A radio modem with its own aerial, working at 900 MHz, sits on the deck of a floating cradle and needs a cover against knocks and spray. The modem is sealed by itself, 44 by 30 mm and 26 mm high, about 63 mm long over its screw ears. The deck is the top of a tube 100 mm wide, and its end is 120 mm from the cover's middle; the modem is centred 46 mm toward that end. From each side a metal strap 36 mm wide and 3 mm thick comes in flat over the deck's edge, 14 mm the other way from the middle, and ends 30 mm from the centre line. The modem's 4 mm lead must leave down the tube's side. Threads for M3 screws can be put anywhere in the deck. The cover is taken off whenever a customer's radio is changed. Five a year are built.

The cover must let radio waves through, stand sunlight and come off quickly. Printed ASA does this with no tool to pay for. The dome is 240 mm long, ending flush with the tube, and 61 mm high, with a 3 mm wall and rounded ends that shed lines and spray.

At 122 mm it is wider than the 100 mm deck. The overhang leaves 8 mm between tube and inner wall on each side at the middle, so the modem's 4 mm lead drops straight out and water drains the same way. The modem is sealed, so the dome needs no gasket.

A notch 38 mm wide and 4 mm high in each side of the rim passes over the strap with 1 mm to spare above and at each edge.

The ends are left solid for one M3 screw each, 106 mm from the middle. The heads sit at the bottom of 8.5 mm wells on 7 mm of plastic. Two screws free the whole cover.

The model, in FreeCAD:

```python
"""Radome."""

import math

import FreeCAD as App
import Part
from FreeCAD import Vector

SIDES = (-1, 1)
CLEAR = {3: 3.4, 4: 4.5, 5: 5.5, 6: 6.6, 8: 9}
WIDE_X = (152, 756)
WIDE_W = 36
WIDE_T = 3
RADOME_X, RADOME_L, RADOME_R, RADOME_NOSE, RADOME_WALL = 770, 240, 61, 52, 3
RADOME_SCREW_X = 106
RADOME_SEAT = 7


def drilled(shape, places, d, depth, above=1):
    drills = [Part.makeCylinder(d / 2, depth + above, place - Vector(0, 0, depth)) for place in places]
    return shape.cut(drills)


RADOME_HOLES = [Vector(side * RADOME_SCREW_X, 0, RADOME_SEAT) for side in SIDES]


def radome_profile(wall):
    """A nose of RADOME_NOSE that blends into a long arc over the crown."""
    centre, nose, crown = RADOME_L / 2 - RADOME_NOSE, RADOME_NOSE - wall, RADOME_R - wall
    drop = (centre ** 2 - (RADOME_R - RADOME_NOSE) ** 2) / (2 * (RADOME_R - RADOME_NOSE))
    blend = math.atan2(drop, centre)

    def nose_point(side, angle):
        return Vector(side * (centre + nose * math.cos(angle)), nose * math.sin(angle), 0)

    left, right = [[nose_point(side, angle) for angle in (0, blend / 2, blend)] for side in SIDES]
    edges = [
        Part.Arc(*right).toShape(),
        Part.Arc(right[2], Vector(0, crown, 0), left[2]).toShape(),
        Part.Arc(*reversed(left)).toShape(),
        Part.LineSegment(left[0], right[0]).toShape(),
    ]
    return Part.Face(Part.Wire(edges))


room = radome_profile(RADOME_WALL).revolve(Vector(0, 0, 0), Vector(1, 0, 0), 180)
room_l = 2 * RADOME_SCREW_X - 14
room = room.common(Part.makeBox(room_l, 2 * RADOME_R, 2 * RADOME_R,
                                Vector(-room_l / 2, -RADOME_R, -RADOME_R)))  # the ends stay solid for the screws

dome = radome_profile(0).revolve(Vector(0, 0, 0), Vector(1, 0, 0), 180)
dome = dome.cut(room)
# the straps pass under the rim
strap_w, strap_t = WIDE_W + 2, 2 * WIDE_T + 2
dome = dome.cut(Part.makeBox(strap_w, 3 * RADOME_R, strap_t,
                             Vector(WIDE_X[1] - RADOME_X - strap_w / 2, -1.5 * RADOME_R, -strap_t / 2)))
dome = drilled(dome, RADOME_HOLES, CLEAR[3], RADOME_SEAT)
dome = drilled(dome, RADOME_HOLES, 8.5, 0, above=RADOME_R)

result = dome.removeSplitter()
Part.show(result)
```
